- Holds 26 spring-wire ends, each 3 mm thick, down on the end hub of a rolling wire cage.
- Datum: the plane through the wires' centres, outward positive; radii from the hub axis.
- Wires lie radially, one 6.9° to each side of every screw. They are straight from 38 mm radius outward, and hook into the hub inside that.
- Screws: thirteen M3 x 25, evenly spaced at 47 mm radius, with 9 mm washers seated at +10. Each pulls 420 N.
- Round each screw the hub has a spigot, 8 mm across, rising to +2.6.
- Midway between screws, pairs of hub fingers rise to +2.6 at 44.5 to 49.5 mm radius, within 4.9 mm of the midline.
- A bearing sleeve, 28 mm across, passes through; its 34 mm flange ends at 0 and must stay free.
- Each wire levers at its root with up to 1.3 N m.
- The hub is 115 mm across. Sand and sun; ten a year.

The clamping force must reach the wires and nothing else. So the plate's face starts at +0.3, with half-round 3 mm seats for the wires, and a recess up to +1.5, out to 38 mm radius, clears the flange. Each screw's 420 N is shared by two wires. At 9 mm from the seat's end, 210 N holds 1.9 N m, against the 1.3 N m that a wire can lever.

Twenty-six seats, thirteen bosses and a hollow inside would be slow to mill, and ten a year pay for no mould. Sintered PA12 gives them in one piece. The plate is 115 mm across and reaches +16. Inside it is hollow, with a 4.2 mm deck on the wires, 2 mm outer walls, 1.5 mm ribs and 13 mm bosses under the screws.

Holes of 9 mm drop over the spigots and set the angle. Windows of 7.5 by 10 mm clear the fingers, and let the loose powder out. The seats flare at the rim, so the wire does not bend over a sharp edge. Screw heads sit in 6 mm deep counterbores.

The part in FreeCAD (millimetres):

```python
"""Clamp plate. Bears on the arcs alone; the hub's spigots clock it."""

import math

import FreeCAD as App
import Part
from FreeCAD import Vector

PAIRS = 13
PITCH = 360 / PAIRS
WIRE = 3
HOOK_R = 32
HOOK_BEND = 6
CLAMP_GAP = 0.6  # left between clamp halves, so that the screws squeeze what lies in them
PLAY = 0.3  # on sintered seats
LEAD_IN = 0.5
HUB_D, HUB_HALF = 115, 16
HUB_BOLT_R, HUB_BOLT_SEAT, HUB_BOSS, HUB_WALL = 47, 10, 13, 2
HUB_DECK, HUB_SPIGOT, HUB_SPIGOT_H = 4.5, 8, 2.6
HUB_WASHER = 9
FINGER_W = 5
FLANGE_GAP = 1.5  # the clamp plate stays clear of the sleeve's flange
SLEEVE_D = 28
SLEEVE_FLANGE_D = 34
M3_CLEAR = 3.4
Z = Vector(0, 0, 1)


def polar(shape, start):
    """Copies of a shape about Z, one for each pair."""
    return [shape.rotated(Vector(), Z, start + k * PITCH) for k in range(PAIRS)]


HUB_BOLTS = [
    Vector(HUB_BOLT_R * math.cos(a), HUB_BOLT_R * math.sin(a), 0)
    for a in (math.radians(90 + k * PITCH) for k in range(PAIRS))
]
ARC_SEATS = [90 + (k + side / 4) * PITCH for k in range(PAIRS) for side in (-1, 1)]


def clamp_half(side, deck_r, edge):
    """What hub (-1) and clamp plate (1) share: a hollow disc, whose deck has a half-round seat for each arc and stands on the screws' bosses."""
    half = Part.makeCylinder(HUB_D / 2, HUB_HALF - CLAMP_GAP / 2, Z * (side * CLAMP_GAP / 2), Z * side)
    half = half.makeFillet(edge, [e for e in half.Edges if abs(e.CenterOfMass.z - side * HUB_HALF) < 1e-4])
    bore_r = (SLEEVE_D + PLAY) / 2
    half = half.cut(Part.makeCylinder(bore_r, 4 * HUB_HALF, Vector(0, 0, -2 * HUB_HALF)))
    rims = [e for e in half.Edges if isinstance(e.Curve, Part.Circle) and abs(e.Curve.Radius - bore_r) < 1e-4]
    half = half.makeChamfer(LEAD_IN, rims)

    floor = side * (HUB_HALF - HUB_WALL)
    bottom = Vector(0, 0, -2 * HUB_HALF)
    height = 4 * HUB_HALF
    core_r = SLEEVE_FLANGE_D / 2 + (0 if side > 0 else HUB_WALL + PLAY)
    kept = [Part.makeCylinder(core_r, height, bottom)]
    kept += [Part.makeCylinder(HUB_BOSS / 2, height, p + bottom) for p in HUB_BOLTS]
    rib = Part.makeBox((HUB_D - SLEEVE_D) / 2, 1.5, height, Vector(SLEEVE_D / 2, -1.5 / 2, bottom.z))
    kept += polar(rib, 90)  # ribs
    for radius, depth in ((HUB_D / 2 - HUB_WALL, HUB_HALF - HUB_WALL - HUB_DECK), (deck_r, HUB_HALF)):
        pocket = Part.makeCylinder(radius, depth, Z * floor, Z * side * -1)
        half = half.cut(pocket.cut(kept))

    # windows for the hub's fingers, and for the powder
    length = FINGER_W + 2.5
    low = min(floor, floor - side * HUB_HALF)
    window = Part.makeBox(length, 10, HUB_HALF, Vector(HUB_BOLT_R - length / 2, -5, low))
    half = half.cut(polar(window, 90 + PITCH / 2))

    mouth = HUB_D / 2 - 2 * LEAD_IN
    seat = Part.makeCylinder(WIRE / 2, mouth - HOOK_R, Vector(0, 0, HOOK_R))
    seat = seat.fuse(Part.makeCone(WIRE / 2, WIRE / 2 + 1, 2, Vector(0, 0, mouth)))
    seat = seat.rotated(Vector(), Vector(0, 1, 0), 90)
    half = half.cut([seat.rotated(Vector(), Z, angle) for angle in ARC_SEATS])
    return half.removeSplitter()


plate = clamp_half(1, HOOK_R + HOOK_BEND, 3)
plate = plate.cut(Part.makeCylinder(HOOK_R + HOOK_BEND, FLANGE_GAP))
plate = plate.cut([Part.makeCylinder(HUB_SPIGOT / 2 + LEAD_IN, HUB_SPIGOT_H + 1, p) for p in HUB_BOLTS])
plate = plate.cut([Part.makeCylinder(M3_CLEAR / 2, HUB_HALF, p) for p in HUB_BOLTS])
plate = plate.cut([
    Part.makeCylinder(HUB_WASHER / 2 + PLAY, HUB_HALF - HUB_BOLT_SEAT, p + Z * HUB_BOLT_SEAT)
    for p in HUB_BOLTS
])

result = plate.removeSplitter()
Part.show(result)
```
